This part is the output of a small planetary gearbox in a drone's leg, and drives a toothed belt. Heights count from the gearbox's foot.

1. Three planets turn on 2 mm steel pins, 12 mm long from height 13.4, on a radius of 10.25 mm. Each has a wheel 17 mm across (14.8 to 16.8) and a pinion 6.3 mm across (16.8 to 22.6).
2. The ring gear's tips leave a radius of 12.55 mm.
3. A plate at 13.4 to 14.6 holds the pins' far ends. It is screwed on between the planets, 10.7 mm from the axis, and must come off to change them.
4. Main bearing: 15 x 21 x 4 mm, from height 25.7.
5. Belt: T2.5, 6 mm wide, at 30.7 to 36.7, driving an 18-tooth pulley one to one.
6. Outer bearing: 3 x 9 x 2.5 mm, from 37.9.
7. Torque: 1.2 N m at peak.
8. Four a year, dry, warm from the motor.

Carrier, journal and pulley are one piece, so no joint between them has to pass 1.2 N m. It is sintered in PA12, which bears the motor's warmth, and its seats and holes are machined.

The 18-tooth pulley is 13.8 mm across, less than the 15 mm journal, so the main bearing slides over the teeth to its shoulder. The shoulder stands 0.3 mm above the carrier's plate and touches only the inner ring. In the pulley's 12 mm core the peak torque gives 1,200 / (π × 6.03³ / 2) = 3.5 MPa.

Three pillars pass between the planets, 0.4 mm clear of the wheels' tips, and take the retaining plate's screws. They widen above the wheels, where only the thin pinions need room. At 12.2 mm radius they clear the ring's teeth by 0.35 mm.

A 3 mm pin for the outer bearing is pressed 9.2 mm deep into the pulley. A 9 mm bore from the gear side lets an anvil support it meanwhile.

The part in CadQuery (millimetres):

```python
"""Ankle planet carrier. Carrier, journal and driving pulley in one; the bearing slides over the teeth."""

import math
import cadquery as cq

PRESS = 0.03  # a reamed bore in nylon is so much under the pin or bearing that is pressed into it
SMALL_PILOT = 1.3
LEAD_IN = 0.3
TUBE = 6
CLAMP_WALL = 1.8
CLAMP_HALF = TUBE / 2 + CLAMP_WALL
MODULE = 0.5
SUN_TEETH = 9
BIG_TEETH = 32
PLANETS = 3
PLANET_R = MODULE * (SUN_TEETH + BIG_TEETH) / 2
PLANET_PIN = 2
RETAINER_Z = (13.4, 14.6)
RETAINER_SCREW_R = 10.7
RETAINER_SCREW_LENGTH = 6
PLANET_Z = (14.8, 16.8, 22.6)  # underside, step, top
CARRIER_R, CARRIER_FACE = 12.2, 22.8
PILLAR, PILLAR_ROOT = ((9.2, 0.95), (13, 3.2)), ((8, 2.2), (13, 3.6))  # between two planets, 0.4 clear of their tips
MAIN_BEARING = {"hip": (25, 32, 4), "ankle": (15, 21, 4)}  # 6705 and 6702
PIVOT_BEARING = (3, 9, 2.5)  # MR93
BEARING_Z, PLATE_TOP = {"hip": 23.6, "ankle": 25.7}, {"hip": 28.4, "ankle": 30.3}
SHOULDER = 0.8
ANKLE_SHOULDER_Z = BEARING_Z["ankle"] - 0.3
GEARBOX_PITCH = 31.4
FLANGE_BORE = 10
HIP_Z = CLAMP_HALF
ANKLE_DRIVE_Z = HIP_Z + GEARBOX_PITCH
WHEEL_Z = (74.4, 77.7)
PIVOT_PIN = 3
PULLEY_PIN_LENGTH = 12
FLOAT = 0.3
PULLEY_BEARING_Z = WHEEL_Z[0] - FLOAT
BELT_PITCH = 2.5
PULLEY_TEETH = 18
BELT_LAND = 0.26
PULLEY_R = PULLEY_TEETH * BELT_PITCH / (2 * math.pi)


def disc(d, z):
    """A cylinder on the z axis between two heights."""
    return cq.Workplane("XY", origin=(0, 0, z[0])).circle(d / 2).extrude(z[1] - z[0])


def carrier_pillars(top):
    """Three pillars for the retainer's screws, under a carrier's plate that ends at top."""
    pillars = disc(2 * CARRIER_R, (CARRIER_FACE, top))
    for corners, end in ((PILLAR, RETAINER_Z[1]), (PILLAR_ROOT, PLANET_Z[1] + 0.5)):
        outline = [(r, -half) for r, half in corners] + list(corners[::-1])
        section = (
            cq.Sketch()
            .parray(0, 180 / PLANETS, 360, PLANETS)
            .polygon(outline + outline[:1])
            .reset()
            .circle(CARRIER_R, mode="i")
        )
        pillars = pillars.union(
            cq.Workplane("XY", origin=(0, 0, end)).placeSketch(section).extrude(CARRIER_FACE - end)
        )
    screw_holes = (
        cq.Workplane("XY", origin=(0, 0, RETAINER_Z[1]))
        .polarArray(RETAINER_SCREW_R, 180 / PLANETS, 360, PLANETS)
        .circle(SMALL_PILOT / 2)
        .extrude(RETAINER_Z[0] + RETAINER_SCREW_LENGTH + 1 - RETAINER_Z[1])
    )
    return pillars.cut(screw_holes)


def pulley_face():
    outside = PULLEY_R - BELT_LAND - 0.02
    groove = [(0.2, -0.95), (0.2, 0.95), (-0.85, 0.52), (-0.85, -0.52), (0.2, -0.95)]
    return (
        cq.Sketch()
        .circle(outside)
        .parray(outside, 0, 360, PULLEY_TEETH)  # T2.5 grooves
        .polygon(groove, mode="s")
        .reset()
    )


DRIVE_PULLEY_TOP = PULLEY_BEARING_Z - FLOAT - ANKLE_DRIVE_Z
PULLEY_PIN_END = PULLEY_BEARING_Z + PIVOT_BEARING[2] - PULLEY_PIN_LENGTH - ANKLE_DRIVE_Z

bore, journal_top = MAIN_BEARING["ankle"][0], PLATE_TOP["ankle"]
pulley = (
    cq.Workplane("XY", origin=(0, 0, journal_top))
    .placeSketch(pulley_face())
    .extrude(DRIVE_PULLEY_TOP - journal_top)
)
pulley_end = cq.Workplane("XY", origin=(0, 0, DRIVE_PULLEY_TOP))
underside = cq.Workplane("XY", origin=(0, 0, CARRIER_FACE)).workplane(invert=True)

carrier = (
    disc(bore + PRESS, (CARRIER_FACE, journal_top))
    .edges(">Z")
    .chamfer(LEAD_IN)
    .union(disc(bore + 2 * SHOULDER, (CARRIER_FACE, BEARING_Z["ankle"])))
    .union(carrier_pillars(ANKLE_SHOULDER_Z))
    .union(pulley)
    .cut(disc(FLANGE_BORE - 1, (CARRIER_FACE, PULLEY_PIN_END)))
    .copyWorkplane(pulley_end)
    .cskHole(PIVOT_PIN - PRESS, PIVOT_PIN + 2 * LEAD_IN, 90)
    .copyWorkplane(underside)
    .polarArray(PLANET_R, 0, 360, PLANETS)
    .cskHole(PLANET_PIN - PRESS, PLANET_PIN + 2 * LEAD_IN, 90)
)

result = carrier
```
